- Holds a satellite receiver with its face up, close under the crown of a domed plastic lid.
- The receiver is a disc of 50 mm diameter and 14 mm height, 32 g, held from below with adhesive tape, which peels off for a change. Its lead leaves toward the nose.
- The lid's inner face is a sphere of 205 mm radius. Measured down from its highest point, the batteries begin 65 mm below.
- No holes may be made in the lid, which must stay watertight.
- Nothing metallic near the receiver: it contains a compass.
- Shocks of 30 g in a hard landing.
- One for each aircraft, 150 a year.

At 30 g the receiver pulls with only 0.032 x 30 x 9.81 = 9.4 N, so glue can hold it and the lid needs no holes. I print the bracket from PA12 powder. It is non-magnetic and transparent to radio, and at this number the curved pads would not repay a mould.

A flat ring, 57 mm across and 1.6 mm thick, carries the disc. Its 24 mm centre hole saves weight and leaves a broad band for the tape. Three legs, 16 mm wide, rise round the receiver with 2 mm of clearance and end in pads curved to the lid, less 0.1 mm for glue. Each pad reaches about 10 mm outward. The disc hangs midway between the two side legs, so their pads take nearly all the pull: 9.4 / (2 x 16 x 10), or roughly 0.03 MPa in the bond.

One leg points to the tail, which leaves the gap at the nose free for the lead. The receiver goes in from above before the bracket is bonded. For a change it must come out again under the lid, and evenly spaced legs would leave gaps of 37 mm, 13 mm too narrow for the disc. So the other two legs stand at 90 degrees to the tail leg, one on each side; that leaves 51.6 mm between them, and the peeled disc slides out toward the nose.

CAD program (build123d, mm):

```python
"""Receiver bracket. Hangs the satellite receiver under the lid's crown by three pads.

z points up from 122 below the highest point of the lid's inner face; the nose is toward -y.
"""

import math
from build123d import *

GLUE = 0.1
DOME_TOP = 123
DOME_R = 206
DOME_Z = DOME_TOP - DOME_R
LID_WALL = 1
GNSS_D = 50
BRACKET_Z = 99
BRACKET_T = 1.6
BASE = (Align.CENTER, Align.CENTER, Align.MIN)
CUT = Mode.SUBTRACT


def dome(radius, foot):
    """Half of the section of a cap about the dome's centre, from that height up."""
    with BuildSketch(Plane.XZ) as cap:
        with BuildLine():
            edge = (math.sqrt(radius**2 - (foot - DOME_Z) ** 2), foot)
            RadiusArc((0, DOME_Z + radius), edge, radius)
            Polyline(edge, (0, foot), (0, DOME_Z + radius))
        make_face()
    return cap.sketch


shelf, crown = GNSS_D / 2 + 2, DOME_R - LID_WALL - GLUE
with BuildPart() as legs:
    revolve(dome(crown, BRACKET_Z))
    Cylinder(shelf, 2 * DOME_TOP, mode=CUT)
    Cylinder(shelf + 12, 2 * DOME_TOP, mode=Mode.INTERSECT)
    with BuildPart(mode=CUT):
        revolve(dome(crown - BRACKET_T, BRACKET_Z - 1))
        Cylinder(shelf + BRACKET_T, 2 * DOME_TOP, mode=CUT)
    with BuildSketch():
        with PolarLocations(shelf + 5, 3, 0, 270):  # at the sides and the tail, so that the receiver slides out toward the nose
            Rectangle(20, 16)
    extrude(amount=DOME_TOP, mode=Mode.INTERSECT)
with BuildPart() as bracket:
    with Locations((0, 0, BRACKET_Z)):
        Cylinder(shelf + BRACKET_T, BRACKET_T, align=BASE)
        Cylinder(12, BRACKET_T, align=BASE, mode=CUT)
    add(legs.part)

result = bracket.part
```
